- Floor of an oven's cabinet, carrying pumps and electrics. Datum: cabinet's front end, x = 0; middle, y = 0. Places are x/y in mm.
- Lies on cross tubes, 50 wide, at x = 75, 400, 875, 1,120, 1,400 and 1,795. Posts' inner faces: y = ±483. End skins: x = 2 and 1,868.
- Transformer, 95 kg: M8 at x = 1,070 and 1,450, y = 250 and 410; feet 420 long, along x.
- Pump, 30 kg: M8 at x = 1,703 and 1,833, y = −7.2 and 292.8.
- Fans, 120 square, drawing from below: 300/412, 1,560/400; M4 on 105 square.
- M5 points: 1,759/−166.3, 1,759/−146.3; 1,070/125, 1,260/125, 1,450/125; 1,160/180, 1,360/180; 1,585/−250, 1,585/20, 1,635/−250, 1,635/120.
- Upright bars, 8 along x and 20 along y, stand at 846/55 and 1,689/−468.
- Cable looms up to 20 thick lie mainly along x = 480, y = 180 and y = −440.
- Everything is fitted from above.
- 25 a year.

Transformer, pump, fans and looms are fixed to this sheet, and nobody can hold a nut beneath it. I laser-cut it flat from 3 mm DC01, 1,800 × 964, which leaves 1 to the posts on each side. It is welded to the cross tubes and coated with the cabinet.

All threads are captive. Eight 10.5 holes locate M8 weld nuts, and holes of 6.4 and 5.4 take pressed-in M5 and M4 nuts.

The transformer's feet bridge the tubes at 1,120 and 1,400, so its weight goes into the frame. The pump's inner mounts stand 67 from a tube. Their 150 N gives 150 × 67 × 278 / 345 = 8.1 N m, and over a strip 300 wide that is 8,100 / (300 × 3² / 6) = 18 MPa.

Each fan has a 114 intake. The looms are held at 16 places by ties through two 10 × 4 slots, round the 6 mm bridge between them, so they need no clips. Two openings of 8.2 × 20.2 locate the upright bars.

The part in CadQuery (millimetres):

```python
"""Floor pan."""

import cadquery as cq

SIDES = (-1, 1)


def corners(length, width):
    return [(a * length / 2, b * width / 2) for a in SIDES for b in SIDES]


CLINCH_HOLE = {4: 5.4, 5: 6.4}
FLOOR_HOLE = 10.5
RING_WEB = 3.9
CAB_L = 1870
CAB_W = 1070
CORNER_R = 50
SKIN = 2
PAN_T = 3
WALL_Y = CAB_W / 2
TUBE = 50
FRAME_Y = WALL_Y - SKIN - TUBE / 2
PAN_W = 2 * FRAME_Y - TUBE - 2
POST_XS, HANGER_XS = (75, 875, CAB_L - 75), (475, 1660)
BEARER_X = POST_XS[1] - TUBE / 2
GROMMETS = [(180, 192), (-440, 192), (420, 192)]
FAN_PITCH = 105
FAN_INTAKE = 114
FANS = [(300, 412), (1560, 400)]
RIB_PLAY = 0.2
RISER_X, RISER_Y = 1780, -215
MFC_AXIS = 12.7
GAS_BRACKET_SCREWS = [(RISER_X - 21, RISER_Y + MFC_AXIS + y) for y in (36, 56)]
HEADER_Y = -110
DROP_X = 1768
TURBO_PORT = 95
PUMP_FEET = (130, 300)
PUMP_INLET = 20
BELLOWS_L = 120
ANGLE_LEG = 50
BELLOWS_Y = HEADER_Y + TURBO_PORT + RING_WEB
ANGLE_Y = BELLOWS_Y + BELLOWS_L + RING_WEB + ANGLE_LEG
PUMP_MOUNTS = [(DROP_X + x, ANGLE_Y - PUMP_INLET + y) for x, y in corners(*PUMP_FEET)]
HOSE_TAB = 15
FLOOR_CLIPS = [(1570, -250), (1570, 20), (1620, -250), (1620, 120)]  # the jacket's hoses
TRANSFORMER_AT = (1260, 330)
TRANSFORMER_FEET = (380, 160)
TRANSFORMER_BOLTS = [(TRANSFORMER_AT[0] + x, TRANSFORMER_AT[1] + y) for x, y in corners(*TRANSFORMER_FEET)]
SPLASH_Y = 145
SPLASH_HOLES = [(x, -20) for x in (-190, 0, 190)]
SPLASH_SCREWS = [(TRANSFORMER_AT[0] + x, SPLASH_Y + y) for x, y in SPLASH_HOLES]
DIN_SCREWS = (-100, 100)
FLOOR_DUCT = (1260, GROMMETS[0][0])
FLOOR_DUCT_SCREWS = [(FLOOR_DUCT[0] + u, FLOOR_DUCT[1]) for u in DIN_SCREWS]
FLOOR_TIES = {  # along each loom: x, y, and the turn from along y
    "pump": [(575, 280, 0), *((x, FLOOR_DUCT[1], 90) for x in (780, 1030, 1480))], "fan": [(1530, 260, 0)], "hatch": [(790, 415, 90)], "chamber": [(676, 280, 0)],
    "utility": [*((480, y, 0) for y in (280, 0, -280)), *((x, GROMMETS[1][0], 90) for x in (720, 1000, 1260, 1590))], "network": [(515, 395, 90)],
    "windings": [(690, 405, 90)]}
TIE_SLOT, TIE_PITCH = (10, 4), 10  # a cable tie goes through two slots in the floor pan, round the bridge between them
CABLE_BAR = (20, 8)
CABLE_BAR_Y = 55
CABLE_RISERS = [(BEARER_X - CABLE_BAR[1], CABLE_BAR_Y), (HANGER_XS[1] + TUBE / 2, -468)]

PAN_SCREWS = [*GAS_BRACKET_SCREWS, *SPLASH_SCREWS, *FLOOR_DUCT_SCREWS, *((x + HOSE_TAB, y) for x, y in FLOOR_CLIPS)]
FAN_SCREWS = [(x + a, y + b) for x, y in FANS for a, b in corners(FAN_PITCH, FAN_PITCH)]

ties = [tie for loom in FLOOR_TIES.values() for tie in loom]
slots_along_y = [(x + side * TIE_PITCH / 2, y) for x, y, angle in ties if angle == 0 for side in SIDES]
slots_along_x = [(x, y + side * TIE_PITCH / 2) for x, y, angle in ties if angle == 90 for side in SIDES]

result = (
    cq.Workplane("XY")
    .box(CAB_L - 20 - CORNER_R, PAN_W, PAN_T, centered=(False, True, False))
    .translate((CORNER_R, 0, -PAN_T))
    .pushPoints(PUMP_MOUNTS + TRANSFORMER_BOLTS)
    .hole(FLOOR_HOLE)
    .pushPoints(PAN_SCREWS)
    .hole(CLINCH_HOLE[5])
    .pushPoints(slots_along_y)
    .slot2D(*TIE_SLOT, angle=90)
    .cutBlind(-PAN_T)
    .pushPoints(slots_along_x)
    .slot2D(*TIE_SLOT)
    .cutBlind(-PAN_T)
    .pushPoints([(x + CABLE_BAR[1] / 2, y) for x, y in CABLE_RISERS])
    .rect(CABLE_BAR[1] + RIB_PLAY, CABLE_BAR[0] + RIB_PLAY)
    .cutBlind(-PAN_T)
    .pushPoints(FANS)
    .hole(FAN_INTAKE)
    .pushPoints(FAN_SCREWS)
    .hole(CLINCH_HOLE[4])
)
```
